An imaging sonar hangs at the bow of an underwater vehicle, ahead of the last posts that can hold it. Design the piece that carries it.

Datum: the middle between the two rear posts, x ahead.
- Four posts with M6 threads at (0, ±30) and (70, ±42), under a flat 3.1 mm plastic skin on which the piece lies.
- Sonar: top face level with the skin's outside, four M6 threads at (138, ±55) and (300, ±55), 9 mm deep. It weighs 3 kg, with its centre near x 224, and its front is at x 330.
- Raised walls flank the piece: 76 mm apart at x -34, widening at 45° to 166 mm from x 11 on.
- The worst steady load is the sonar's weight in air, on deck.
- Ropes and hands pass over it, so nothing may snag.
- Salt water. 30 a year.

The sonar's 29 N acts 154 mm ahead of the front posts, which is 4.5 N m. A 15 mm polypropylene plate, 152 mm wide and less two 15 mm screw recesses, has a section modulus of 122 x 15² / 6 = 4,575 mm³ there. The stress is about 1 MPa, so plastic is enough, and it neither corrodes nor adds weight in water.

The plate is routed to a plain outline, 352 mm long. Its tail narrows to 60 mm to follow the walls. The front edge stops at x 320, so the last 10 mm of the sonar stand free ahead of it.

All eight screws go in from above. Their heads sit in recesses 5 mm deep, and the edges are rounded to 3 mm on both faces, so ropes slide off. The 10 mm left under each head lets an M6 x 16 reach 6 mm into the sonar's 9 mm threads.

The part in build123d (millimetres):

```python
"""Nose plate.

The brief's datum, the middle between the rear posts, is at x = 192, y = 0 here; z = 0 is the underside, which lies on the skin.
The values and functions for decks, barrel nuts, bulkhead and thrusters belong to the vehicle's other plates and cut nothing here.
"""

import functools
import math
from build123d import *

PLATE = 15
HALF_WIDTH = 300
INNER = HALF_WIDTH - PLATE
EDGE_R = 3
UPPER_Z, LOWER_Z = 370, 30  # middle planes of the decks
DECK_UNDER = UPPER_Z - PLATE / 2
FLOOR = LOWER_Z + PLATE / 2
UPPER_SCREWS, BOW_SCREWS, STERN_SCREWS = (-370, -126, 165, 364), (89, 250), (-362, -299)
BULKHEAD_X, BULKHEAD_SCREWS, BULKHEAD_TIES = 12, (140, 185), 32
BEAM_SCREW = 330
BEAM_TIES = 110
LAMP_SCREWS = [(243, 196), (254, 330)]
CLEAR = {3: 3.4, 4: 4.5, 5: 5.5, 6: 6.6, 10: 11}
RECESS_D = 15
RECESS = 5
BARREL_H = 12
BARREL_HOLE = 9.9
BARREL_IN = 25
EDGE_HOLE = 7
EDGE_DEPTH = 39
BARREL_DEPTH = (PLATE + BARREL_H) / 2  # a nut is pushed to the floor of its hole, where its thread meets the screw, and stays there
NOSE_POSTS = [(192, 30), (262, 42)]
NOSE_PLATE = [(160, -30, 30), (208, -76, 50), (512, -76, 8)]
IMAGER_SCREWS = [(330, 55), (492, 55)]
NOZZLE_Z = -35
FOOT_H = 100
VERTICAL_DUCT, VERTICAL_LEAN = (1, 162, 234), 35
HANGER_SCREWS = 22
POD_Z = 212
SADDLE_SCREWS = 70
SADDLE_FEET = 50
CLAMP_GAP = 1
FLIP = Rot(180, 0, 0)


def outline(corners, radius=0, inset=0, plane=Plane.XY):
    """A polygon of corners (x, y) or (x, y, radius)."""
    with BuildSketch() as sketch:
        with BuildLine():
            Polyline(*[c[:2] for c in corners], close=True)
        make_face()
        for x, y, *own in corners:
            if r := own[0] if own else radius:
                fillet(sketch.vertices().sort_by_distance((x, y, 0))[0], r)
        if inset:
            offset(amount=-inset)
    face = sketch.sketch.faces()[0]
    return plane * (face if face.normal_at().Z > 0 else -face)


def both_sides(half):
    """An outline that is symmetric about x, from its starboard half."""
    return half + [(x, -y, *r) for x, y, *r in reversed(half)]


def pairs(points):
    return [(x, s * y) for x, y in points for s in (-1, 1)]


def half_section(corners):
    """The half section of a turned piece, from corners (diameter, z) or (diameter, z, chamfer)."""
    flat, points = [Vector(c[0] / 2, c[1]) for c in corners], []
    for k, corner in enumerate(corners):
        neighbours = (flat[k - 1], flat[(k + 1) % len(flat)])
        points += [flat[k] + (n - flat[k]).normalized() * corner[2] for n in neighbours] if corner[2:] else [flat[k]]
    return outline([(p.X, p.Y) for p in points], plane=Plane.XZ)


@functools.cache
def drilled(d, depth):
    """A blind hole below z = 0, with the drill's point."""
    with BuildPart() as hole:
        revolve(half_section([(0, 1), (d, 1), (d, -depth), (0, -depth - 0.3 * d)]), Axis.Z)
    return hole.part


def on(z, points, down=False):
    """Places on a face at z, which looks up or down."""
    return [Pos(x, y, z) * (FLIP if down else Pos()) for x, y in points]


def edge_place(x, y, inward):
    """Where a screw enters a plate's edge; inward is the screw's heading in degrees."""
    return Pos(x, y, PLATE / 2) * Rot(0, 0, inward + 180) * Rot(0, 90, 0)


def barrel_at(x, y, inward):
    return x + BARREL_IN * math.cos(math.radians(inward)), y + BARREL_IN * math.sin(math.radians(inward))


def to_frames(xs):
    return [(x, s * INNER, -90 * s) for x in xs for s in (-1, 1)]


def thruster_frame(duct, nose, foot):
    """A thruster by the middle of its duct, and the ways that its nose and its foot point."""
    return Location(Plane(Vector(duct) - nose * NOZZLE_Z, x_dir=foot.cross(nose), z_dir=nose))


Y = Vector(0, 1, 0)
Z = Vector(0, 0, 1)
SIDES = {"starboard": -1, "port": 1}
VERTICAL_THRUSTERS = {side: thruster_frame((VERTICAL_DUCT[0], s * VERTICAL_DUCT[1], VERTICAL_DUCT[2]), *(way.rotate(Axis.X, -s * VERTICAL_LEAN) for way in (-Z, Y * -s))) for side, s in SIDES.items()}
HANGER_POINTS = pairs([(BULKHEAD_X - VERTICAL_DUCT[0], HANGER_SCREWS)])


def by_thruster(y, z, *more):
    """A point of the bulkhead, from the y and z of the vertical thruster that stands in it."""
    return (*tuple((VERTICAL_THRUSTERS["port"] * Pos(0, y, z)).position)[1:], *more)


EDGE_JOINTS = {
    "Upper deck": to_frames(UPPER_SCREWS), "Bow deck": to_frames(BOW_SCREWS), "Stern deck": to_frames(STERN_SCREWS),
    "Bulkhead": [(s * x, z, 90 + s * turn) for x, z, turn in (*[(INNER, z, 90) for z in BULKHEAD_SCREWS], (BULKHEAD_TIES, DECK_UNDER, 180),
                                                              *[by_thruster(FOOT_H + PLATE, NOZZLE_Z + z, 90 - VERTICAL_LEAN) for _, z in HANGER_POINTS]) for s in (-1, 1)],
    "Stern beam": [j for s in (-1, 1) for j in ((s * INNER, BEAM_SCREW, 90 + 90 * s), (s * BEAM_TIES, DECK_UNDER, -90), (s * SADDLE_SCREWS, POD_Z + CLAMP_GAP / 2, 90))],
    "Pod saddle": [j for s in (-1, 1) for j in ((s * SADDLE_SCREWS, -CLAMP_GAP / 2, -90), (s * SADDLE_FEET, FLOOR - POD_Z, 90))],
    "Lamp bracket": [(0, 0, 0), (0, math.dist(*LAMP_SCREWS), 0)]}
shape = outline(both_sides(NOSE_PLATE))
name = None
holes = ()
recessed = pairs(NOSE_POSTS + IMAGER_SCREWS)
rounded = True

joints = EDGE_JOINTS.get(name, [])
with BuildPart() as part:
    extrude(shape, PLATE)
    if rounded:
        fillet(part.edges().group_by(Axis.Z)[-1] + part.edges().group_by(Axis.Z)[0], EDGE_R)
    if holes:
        with Locations(on(PLATE, holes)):
            Hole(CLEAR[6] / 2)
    if recessed:
        with Locations(on(PLATE, recessed)):
            CounterBoreHole(CLEAR[6] / 2, RECESS_D / 2, RECESS)
    if joints:
        with Locations(on(PLATE, [barrel_at(*j) for j in joints])):
            Hole(BARREL_HOLE / 2, BARREL_DEPTH)
        with Locations([edge_place(*j) for j in joints]):
            add(drilled(EDGE_HOLE, EDGE_DEPTH), mode=Mode.SUBTRACT)

result = part.part
```
